Inside a small flying toy, a flat lithium pouch cell, 17 × 25 mm and 4.6 g, lies under a circuit board with 4.25 mm between the cell's top and the board's underside. The part fills some of that gap and keeps the cell from sliding or rattling when a landing shakes it at about 1,100 m/s², without pressing hard on the pouch or covering the small components elsewhere under the board; 100,000 are needed a year.

At 1,100 m/s² the cell pulls with 0.0046 × 1,100 = 5 N. Over a pad of 10 × 10 mm that is 0.05 MPa of shear, a light load for adhesive foam, so a bigger pad would only take room from the components.

Foam with adhesive on both faces holds board and cell together without a bracket. It is 6 mm thick when free and is squeezed by 29% to fill the 4.25 mm. That keeps it in contact if the gap varies, while the soft foam spreads its pressure over the pouch.

The outline is a plain square with 1.5 mm corners, cut from strip on a steel-rule die.

The model, in FreeCAD:

```python
"""Pad."""

import FreeCAD as App
import Part
from FreeCAD import Vector

PAD_SIZE = (10, 10)
PAD_CORNER = 1.5
PAD_T = 6  # free; squeezed by about 30%

length, width = PAD_SIZE
pad = Part.makeBox(length, width, PAD_T, Vector(-length / 2, -width / 2, 0))
corners = [
    e
    for e in pad.Edges
    if abs(e.Vertexes[0].X - e.Vertexes[-1].X) < 1e-6
    and abs(e.Vertexes[0].Y - e.Vertexes[-1].Y) < 1e-6
]
pad = pad.makeFillet(PAD_CORNER, corners)

result = pad
Part.show(result)
```
